Hold one sealed 12 V battery down on the floor of a robot that drives over rough ground. Datum: the floor's top under the battery's middle; x across, y along, z up, mm.

- Battery: 98 across, 151 long, 95 high, 3.7 kg. It stands on foam, from z 4.
- More foam, 6 thick when free, goes between battery and this part, and should be squeezed to 4.
- Two M5 studs rise 9 from the floor at x 0, y ±90, for lock nuts.
- Terminals on top at x ±29, y 64, each 9 wide, must stay clear by a safe gap.
- A second battery stands beside it, 18 away.
- Bumps of 3 g in any direction: 109 N.
- The battery is changed every few years with one spanner. 80 a year.

A hat-shaped strip over the battery's length needs only the two studs, so I laser-cut it from 2 mm 5052 and fold it. Webbing would be cheaper, but it stretches and does not hold the battery sideways.

The strip is 30 mm wide. Its edge stays 9.5 mm from the terminals, which matters because the strap is bare metal. The underside of its top lies at z 103. With the feet pulled down on the floor, that squeezes the foam above the battery to 4 mm, so tightening the nuts sets the grip and can't crush the case.

The legs stand 0.5 mm off the battery's ends and hold it lengthwise. Two short arms, 25 mm wide, fold down over its sides and hold it across. They reach 16 mm below the top's underside and take only 2.5 mm of the gap to the next battery. The feet run 21 mm out past the legs and have 6 mm holes, so they drop over the studs easily.

The model, in FreeCAD:

```python
"""Battery strap. A hat over the battery's length, with two arms that hold it sideways; z = 0 is the floor."""

import FreeCAD as App
import Part
from FreeCAD import Vector

SHEET = 2
SHEET_BEND = 2
BATTERY = (98, 151, 95)
PAD_SQUEEZED = 4
STRAP_W, STRAP_PLAY, STRAP_FOOT = 30, 0.5, 21
STRAP_ARM = (-20, 25, 18)  # place, width, drop
STRAP_H = BATTERY[2] + 2 * PAD_SQUEEZED
STUD_Y = 90
M5_HOLE = 5.5
SIDES = (-1, 1)


def outline(points, origin, u_axis):
    """A face through points (u, v), or (u, v, radius) where the square corner is round; v is up."""
    corners = [origin + u_axis * p[0] + Vector(0, 0, p[1]) for p in points]
    bends = []
    for i, (point, corner) in enumerate(zip(points, corners)):
        if len(point) == 2:
            bends.append((corner,))
            continue
        radius = point[2]
        back = (corners[i - 1] - corner).normalize()
        ahead = (corners[(i + 1) % len(corners)] - corner).normalize()
        centre = corner + (back + ahead) * radius
        middle = centre - (back + ahead).normalize() * radius
        bends.append((corner + back * radius, middle, corner + ahead * radius))
    edges = []
    for i, bend in enumerate(bends):
        edges.append(Part.LineSegment(bends[i - 1][-1], bend[0]).toShape())
        if len(bend) == 3:
            edges.append(Part.Arc(*bend).toShape())
    return Part.Face(Part.Wire(edges))


leg, side = BATTERY[1] / 2 + STRAP_PLAY, BATTERY[0] / 2 + STRAP_PLAY
toe, top, inner, outer = leg + SHEET + STRAP_FOOT, STRAP_H + SHEET, SHEET_BEND, SHEET_BEND + SHEET
arm_y, arm_w, drop = STRAP_ARM
under = [(toe, 0), (leg, 0, outer), (leg, STRAP_H, inner)]
over = [(leg + SHEET, top, outer), (leg + SHEET, SHEET, inner), (toe, SHEET)]
arm = [(side, STRAP_H, inner), (side, top - drop), (side + SHEET, top - drop), (side + SHEET, top, outer)]
flip = lambda points: [(-p[0], *p[1:]) for p in reversed(points)]

hat = outline(under + flip(under) + flip(over) + over, Vector(-STRAP_W / 2, 0, 0), Vector(0, 1, 0))
arms = outline(arm + flip(arm), Vector(0, arm_y - arm_w / 2, 0), Vector(1, 0, 0))
strap = hat.extrude(Vector(STRAP_W, 0, 0)).fuse(arms.extrude(Vector(0, arm_w, 0))).removeSplitter()

upright = [e for e in strap.Edges if abs(e.Vertexes[0].Z - e.Vertexes[-1].Z) > SHEET - 0.01]
strap = strap.makeFillet(3, [e for e in upright if abs(e.Length - SHEET) < 0.01])
for sy in SIDES:
    strap = strap.cut(Part.makeCylinder(M5_HOLE / 2 + 0.25, SHEET, Vector(0, sy * STUD_Y, 0)))

result = strap
Part.show(result)
```
